- One on each side, these carry a guide robot's head on its hinge pin and stop its nodding at both ends.
- Datum: the pin's axis and the outer face of the bearing on that side. Distances run outward.
- Hinge pin: 8 mm, with a flat 3 from the axis between 4 and 12.
- Bearing: inner ring 10.6 outside. Only that ring may be touched.
- The fixed neck is level with the datum. It has a stop slot 5.6 wide and 2.6 deep on a radius of 15.5, for a 5 × 16 pin.
- Head frame: 2 mm sheet, its near face at 14, with four M3 screws on a 24 mm circle. The stop pin stands midway between two of them.
- Loads: 2.3 N m from pin to frame. At the stop the pair takes 5.4 N m, and one side may touch first.
- The hub must come off the hinge pin for service. 160 a year.

If one side touches first, its stop pin takes 5.4 / 0.0155 = 348 N. The hub's body therefore comes within 2 mm of the neck, and the pin bends to only about 85 MPa.

A diameter of 40 mm leaves 2 mm outside the pin's hole, which is reamed to 4.98 mm for a press fit. On the bearing's side a short neck of 10.5 mm meets the inner ring alone.

The frame's screws enter four M3 threads, 8 mm deep, in the outer face. Torque from the hinge pin comes through one M6 set screw on the flat, 8 mm from the bearing. A 16 mm screw fills the way in from the rim and stays below the surface. Loosen it and the hub slides off.

It is turned from 6061, with the 8 mm bore reamed, then drilled in a jig and anodised. Both reamed holes are plugged in the bath, as a film of 10 µm would narrow them by about 0.01 mm.

CAD program (build123d, mm):

```python
"""Tilt hub. Z runs inward from the head frame's near face, so the datum, the bearing's outer face, lies at z = 14."""

import math
from build123d import *

SMALL_BEARING = (8, 10.6, 16, 5)
HUB, HUB_BOLT_R, HUB_L, FLAT = (40, 12), 12, 14, 3
ARM_HUB_D = 47
STOP_PIN = (5, 16)
STOP_R = 15.5
DOWEL_GRIP = 0.02  # pressed dowels, ISO 2338 m6, stand in holes that are reamed under size
STOP_PIN_SEAT = STOP_PIN[0] - DOWEL_GRIP
PITCH = {2.5: 0.45, 3: 0.5, 4: 0.7, 5: 0.8, 6: 1, 8: 1.25}
X, Y, Z = Vector(1, 0, 0), Vector(0, 1, 0), Vector(0, 0, 1)
CUT = Mode.SUBTRACT


def at(point, out=Z, x=None):
    """A place whose z points out."""
    out = Vector(out)
    return Plane(point, x_dir=x or (Y if abs(out.X) > 0.9 else X), z_dir=out).location


def polar(r, angle):
    return r * math.cos(math.radians(angle)), r * math.sin(math.radians(angle))


def pegs(places, d, depth, above=0.0):
    return [Solid.make_cylinder(d / 2, depth + above, Plane(place * Pos(0, 0, -depth))) for place in places]


def holes(places, d, depth, above=0.0):
    add(pegs(places, d, depth, above), mode=CUT)


def tapped(places, m, depth):
    """Blind threads, with the tap drill three pitches deeper."""
    holes(places, m, depth, 1)
    holes(places, m - PITCH[m], depth + 3 * PITCH[m])


def turned(points):
    """Revolves an outline of radii and heights about z."""
    revolve(Face(Wire.make_polygon([(r, 0, z) for r, z in points])), Axis.Z)


HUB_SCREW = at((FLAT + 16, 0, HUB[1] / 2), X)
HUB_HOLES = [Pos(*polar(HUB_BOLT_R, 45 + 90 * k)) for k in range(4)]
FLIP = Rot(180, 0, 0)
ARM_SHOULDER_R = 7.75  # for an arm's hub on a larger bearing; this hub doesn't use it
HUB_OUT, ARM_HUB_OUT = ([(d / 2, 0), (d / 2, HUB[1]), (r, HUB[1]), (r, HUB_L)] for d, r in ((HUB[0], 5.25), (ARM_HUB_D, ARM_SHOULDER_R)))
HUB_THREAD = 8


def hub(outline, bore, stop):
    """Its body reaches close to the stop slot, so that little of the pin stands free."""
    r = bore / 2
    with BuildPart() as part:
        turned([*outline, (r + 0.3, HUB_L), (r, HUB_L - 0.3), (r, 0.3), (r + 0.3, 0)])
        holes([Pos(-stop, 0, HUB[1])], STOP_PIN_SEAT, HUB[1])
    return part.part


with BuildPart() as part:
    add(hub(HUB_OUT, SMALL_BEARING[0], STOP_R))
    holes([HUB_SCREW], 6, 17, 2)
    tapped([place * FLIP for place in HUB_HOLES], 3, HUB_THREAD)

result = part.part
```
